Near the foot of a clamp jaw, a guide midway between the two posts carries the weight of the gripping bar and half the load, 10.4 kN. One of these rails on each side of the guide takes that weight to a post. The guide is 25.4 mm wide and 101.6 mm deep; the posts are 120 mm deep, and their facing sides leave 226.5 mm on each side of the guide. Only the band from 990 to 1,040 mm below the arms' top is free, between a latch lever's swing above and the leg's stop below. The rails are welded in and work outdoors. Each year takes 160.

With 50 mm of height to use, the rail has to find its strength in depth. A rectangular S355 tube laid flat does that: 88.9 mm deep, 38.1 mm high, with a 3.175 mm wall. Each rail brings 5.2 kN to its post. Taken as half of a beam that is only propped at the posts, it bends with 5.2 × 0.2265 = 1.18 kNm at the guide, which makes about 125 MPa.

At that depth the tube still stays inside the guide's 101.6 mm and the posts' 120 mm. Both ends are sawn square, so one piece serves on either side. A 4 mm vent in the underside lets air out as the last end is welded shut.

The model, in build123d:

```python
"""Lower rail, drawn on end: its length runs along z from one sawn end, its depth along x, and its underside faces -y."""

from build123d import *

POST_X = 268  # from a jaw's middle to a post's
T3 = 3.42
STRIP_W = 50.8
POST_T = T3
POST_W = STRIP_W + 2 * POST_T
RAIL_D = 88.9
RAIL_H = 38.1
RAIL_WALL = 3.175
RAIL_R = 7
GUIDE_W = 25.4
RAIL_L = POST_X - (POST_W + GUIDE_W) / 2
VENT_D = 4  # under each tube that is welded shut


def at(origin, z_dir, x_dir=None):
    return Plane(origin=origin, x_dir=x_dir, z_dir=z_dir).location


def tube_section(w, h, wall, r, on=Plane.XY):
    with BuildSketch(on) as section:
        RectangleRounded(w, h, r)
        RectangleRounded(w - 2 * wall, h - 2 * wall, r - wall, mode=Mode.SUBTRACT)
    return section.sketch


with BuildPart() as rail:
    extrude(tube_section(RAIL_D, RAIL_H, RAIL_WALL, RAIL_R), RAIL_L)
    with Locations(at((0, -RAIL_H / 2, RAIL_L / 2), (0, -1, 0))):
        Hole(VENT_D / 2, RAIL_WALL)

result = rail.part
```
